Floor of a six-rotor craft's centre, carrying arms, legs, battery and camera. A plate 29 mm above shares the arms' loads. Datum: centre; x along the fixed arms, nose toward −y; mm.

- Fixed-arm clamps: M3 at x ±34, ±70, ±97, y ±15.5; keys 5.7 × 11.7, 1.5 high, at x ±34, ±70.
- Folding arms at 60, 120, 240, 300°: 5.45 spigot 37 out. Also 91 out and 18.5 beside, toward the y axis: 8.8 boss, M2.5 screws 8 either side along the arm.
- Leg lugs pass through from x ±92 outward, 16 wide.
- Rail hangers below: M2.5 at x ±70.5, ±84.5, y ±74.5.
- Live circuit board above: M3 at ±22.5, ±13.
- Two 5 mm leads at x ±5, y −77; their clamp, M2.5 at 0, −55.
- 110 N down per spigot, 129 N up per boss, 68 N hanging in a landing.
- Outdoors, dry. 500 yearly.

Everything bolts to one of two flat faces, so the plate is sheet with holes. Phenolic laminate insulates under the live board. Routing needs no tool of its own at 500 a year and places every hole in one setting.

At 2 mm thick, the 1.5 mm keys end inside the plate and never stand proud of it.

Holes follow their work. The spigots set the arms, so they get 5.5 mm, only 0.05 of play. The bosses get 9 mm, M3 screws 3.2 and M2.5 screws 2.7. The leg lugs enter open notches 16.4 wide, so the clamps slide in from the ends.

The rim reaches out in four ears just far enough to hold the hangers' screws. Between the arms, six windows save weight, and the front one passes the battery leads. Slim windows under the folding arms and an octagonal centre hole take out more. Their corners have 1.2 mm radii, which a 2 mm cutter can follow.

The part in CadQuery (millimetres):

```python
"""Lower plate."""

import math
import cadquery as cq

ARMS = (0, 60, 120, 180, 240, 300)  # the nose is toward -y
FOLDING = (1, 2, 4, 5)
PLATE_T = 2
M2_5_CLEAR = 2.7
M3_CLEAR = 3.2
RIM_SIDE = [(105, 18), (103, 26), (99, 29)]  # a quarter of the rim, from the fixed arm to the nose
RIM_EAR = [(84, 56), (92, 71), (89, 81)]
RIM_NOSE = [(65, 81), (31, 101), (25, 94)]
RIM_FILLET, WINDOW_FILLET = 2, 1.2
WINDOW = [(79.5, 0), (82, 10), (78, 13.5), (66, 7)]  # half a window between two arms: out, across
ARM_WINDOW = [(74, 0), (74.5, 5.5), (71.5, 7), (66, 3.3), (58.5, 2.6)]  # half a window under a folding arm
KEY_SLOT = [(3, 3.2), (1.6, 6)]  # a quarter of the slot that locates a clamp
CENTRE_HOLE = [(12.5, 5.25), (5.25, 12.5)]  # a quarter of the octagon
SPARE_HOLE_R = 55
LUG_NOTCH_X, LUG_NOTCH_W = 91.5, 16.4
CLAMP_X = (34, 70, 97)
BOLT_Y = 15.5  # each side of the tube, on every split clamp
PIVOT_R = 37
PIVOT_HOLE = 5.5
LOCK_R, LOCK_Y = 91, 18.5  # the boss of the arm's lock: out from the hub, beside the arm
SEAT_SCREW_X = 8
SEAT_HOLE_D = 9
RAIL_X = 77.5
HANGER_Y = 74.5
HANGER_SCREW_X = 7
PDB_HOLE = (22.5, 13)


def polar(r, degrees):
    return r * math.cos(math.radians(degrees)), r * math.sin(math.radians(degrees))


def corners(x, y):
    return [(x, y), (-x, y), (-x, -y), (x, -y)]


def fourfold(quarter):
    """An outline from its first quarter, mirrored about both axes."""
    half = [*quarter, *((-x, y) for x, y in reversed(quarter))]
    return [*half, *((-x, -y) for x, y in half)]


def twofold(half):
    """An outline from its half over the x axis."""
    return [*half, *((x, -y) for x, y in reversed(half) if y)]


def prism(points, radius):
    """An outline with rounded corners, as thick as the plate."""
    outline = cq.Sketch().polygon([*points, points[0]]).vertices().fillet(radius)
    return cq.Workplane("XY").placeSketch(outline).extrude(PLATE_T)


def lock_side(arm):
    """1 if the lock's boss stands on the arm's left, seen from the hub; the arm folds the other way."""
    return 1 if ARMS[arm] % 180 < 90 else -1


def beside(arm, r, y=0):
    """The point r out along an arm and y to its left."""
    (x0, y0), (x1, y1) = polar(r, ARMS[arm]), polar(y, ARMS[arm] + 90)
    return x0 + x1, y0 + y1


PIVOTS = [beside(k, PIVOT_R) for k in FOLDING]
LOCKS = [beside(k, LOCK_R, lock_side(k) * LOCK_Y) for k in FOLDING]
SEAT_SCREWS = [beside(k, LOCK_R + x, lock_side(k) * LOCK_Y) for k in FOLDING for x in (-SEAT_SCREW_X, SEAT_SCREW_X)]
CLAMP_BOLTS = [p for x in CLAMP_X for p in corners(x, BOLT_Y)]
HANGERS = corners(RAIL_X, HANGER_Y)
HANGER_SCREWS = [(x + dx, y) for x, y in HANGERS for dx in (-HANGER_SCREW_X, HANGER_SCREW_X)]
SPARE_HOLES = [polar(SPARE_HOLE_R, a + 30) for a in ARMS]

plate = prism(fourfold(RIM_SIDE + RIM_EAR + RIM_NOSE), RIM_FILLET)
plate = plate.cut(prism(fourfold(CENTRE_HOLE), WINDOW_FILLET))

window = prism(twofold(WINDOW), WINDOW_FILLET)
for a in ARMS:
    plate = plate.cut(window.rotate((0, 0, 0), (0, 0, 1), a + 30))

arm_window = prism(twofold(ARM_WINDOW), WINDOW_FILLET)
for k in FOLDING:
    plate = plate.cut(arm_window.rotate((0, 0, 0), (0, 0, 1), ARMS[k]))

key_slot = prism(fourfold(KEY_SLOT), WINDOW_FILLET)
# notches for the leg lugs
lug_notch = (
    cq.Workplane("XY")
    .box(20, LUG_NOTCH_W, PLATE_T, centered=(True, True, False))
    .edges("|Z")
    .fillet(WINDOW_FILLET)
)
for side in (-1, 1):
    for x in CLAMP_X[:2]:
        plate = plate.cut(key_slot.translate((side * x, 0, 0)))
    plate = plate.cut(lug_notch.translate((side * (LUG_NOTCH_X + 10), 0, 0)))

for places, d in (
    (LOCKS, SEAT_HOLE_D),
    (PIVOTS, PIVOT_HOLE),
    (CLAMP_BOLTS + corners(*PDB_HOLE), M3_CLEAR),
    (SEAT_SCREWS + SPARE_HOLES + HANGER_SCREWS, M2_5_CLEAR),
):
    plate = plate.cut(cq.Workplane("XY").pushPoints(places).circle(d / 2).extrude(PLATE_T))

result = plate
```
